- Carries a whiteboard marker in its sleeve across the end of a robot arm, so that the arm can draw on an upright board.
- Datum: rim of the metal cup on the robot, z pointing away from the robot along the cup's axis.
- Cup: 100.8 mm bore, 104 mm outside, free to 37 mm deep. Three 4.5 mm radial holes 7 mm below the rim, at 30°, 150° and 270°, for M4 screws from outside.
- Sleeve: 31 mm across, its axis along x at z = 96, from x = -64 to x = 146. It has two M3 threads in its side facing -y, at x = 10 and 22.
- The pen's tip lies at x = 168. It pushes back along -x, and a knock on it may reach 50 N.
- Indoors, seen by the public. Light weight counts.
- 500 a year.

A closed, hollow, curved body at 500 a year suits printing in tough resin: no mould has to open round it. It prints standing on its foot.

The foot is a ring 100.4 mm across that plugs 13 mm into the cup. Three bosses inside it take M4 inserts, since threads in resin would wear. A hollow stem, 30 mm outside and 25 mm inside, rises to the sleeve and widens to 36 mm there, to keep its wall where the sleeve cuts in. A 50 N knock at the pen's tip, 193 mm away, puts 50 × 193 / (π × 19²) = 8.5 N/mm on the foot's 4 mm floor round the stem. That is at most about 6 × 8.5 × 14 / 4² = 45 MPa, near what tough resin bears, so it must be tested.

The cradle is a hollow hook with 2 mm walls, lying over the sleeve's back end and open toward the robot. A 2 mm wall behind the sleeve takes the pen's push. Two bosses carry the M3 screws, and a 5 mm hole lets liquid resin drain out.

The model, in CadQuery:

```python
"""Marker holder. A foot that plugs into the cup (ADAPTER), a hollow stem, and a cradle that is open toward the robot; z points away from the robot, from the cup's rim."""

import cadquery as cq


CLEARANCE = {2.5: 2.9, 3: 3.4, 4: 4.5, 5: 5.5, 6: 6.6, 8: 9}


class ADAPTER:
    radius, wall, length, screw_z = 52, 1.6, 48, 41
    angles = (30, 150, 270)


class HOLDER:
    spigot, foot, rim, insert_depth, boss, wall = 13, 4, 3, 6, 11, 2
    stem_r, head_r, flare, reach, wrap = 15, 18, 12, 96, 6
    back, front, radius = 84, 30, 27
    screws = (10, 22)


class SLEEVE:
    radius, back, front = 15.5, 64, 146


def radial(angle, radius, z):
    """A place on a cylinder, its z pointing outward."""
    turn = cq.Location((0, 0, 0), (0, 0, 1), angle)
    return cq.Workplane(cq.Plane(turn * cq.Location((radius, 0, z), (0, 1, 0), 90)))


def turned(section):
    """The solid that a half section (r, z) sweeps round z."""
    return cq.Workplane("XZ").polyline([(-r, z) for r, z in section]).close().revolve(360, (0, 0, 0), (0, 1, 0))


def cradle(wall=0):
    """The hook that lies over the sleeve's back end; with a wall, its hollow, which is open at the heel."""
    h = HOLDER
    back, heel, front = wall - h.back, -SLEEVE.back - 2 - wall, h.front - wall
    low, under, top = h.reach - 40 - wall, h.reach - h.wrap + wall, h.reach + h.radius + 8 - wall
    return (
        cq.Workplane("XZ")
        .polyline([(back, low), (heel, low), (heel, under), (front, under), (front, top), (back, top)])
        .close()
        .extrude(h.radius - 5 - wall, both=True)
        .edges("|Y").edges(">Z").edges("<X").fillet(30 - wall)
        .edges("|Y").edges(">Z").edges(">X").fillet(12 - wall)
        .faces("|Y").edges().fillet(4 - wall)
    )


h, a = HOLDER, ADAPTER
plug, head = a.radius - a.wall - 0.2, h.reach - h.wrap
lining = radial(0, -SLEEVE.back - h.wall, h.reach).circle(SLEEVE.radius + 0.2 + h.wall).extrude(SLEEVE.front)
screws = cq.Workplane("XZ", origin=(0, 0, h.reach)).pushPoints([(x, 0) for x in h.screws])
bosses = screws.circle(4).extrude(h.radius)

holder = cradle().cut(cradle(h.wall).cut(lining).cut(bosses))
holder = holder.union(turned([
    (h.stem_r - 2.5, 0), (plug - h.rim, 0), (plug - h.rim, -h.spigot), (plug - 1, -h.spigot), (plug, 1 - h.spigot), (plug, 0),
    (a.radius - 1, 0), (a.radius - 3, h.foot), (h.stem_r + 4, h.foot),
    (h.stem_r, h.foot + 6), (h.stem_r, head - h.flare),
    (h.head_r, head + 1), (h.stem_r - 2.5, head + 1),
]))  # it widens under the cradle, to keep its wall beside the sleeve
holder = holder.cut(radial(0, -SLEEVE.back, h.reach).circle(SLEEVE.radius + 0.2).extrude(SLEEVE.front))

for angle in a.angles:
    z = a.screw_z - a.length
    holder = holder.union(radial(angle, plug - 1, z).circle(h.boss / 2).extrude(-(h.insert_depth + 1)))
    holder = holder.cut(radial(angle, plug - h.insert_depth - 3, z).circle(5 / 2).extrude(h.insert_depth + 3.5))  # for the M4 inserts

holder = holder.cut(radial(0, h.front - 2 * h.wall, h.reach + h.radius - 5.5).circle(5 / 2).extrude(2 * h.wall + 0.5))  # drain hole
holder = holder.cut(screws.circle(CLEARANCE[3] / 2).extrude(h.radius))

result = holder
```
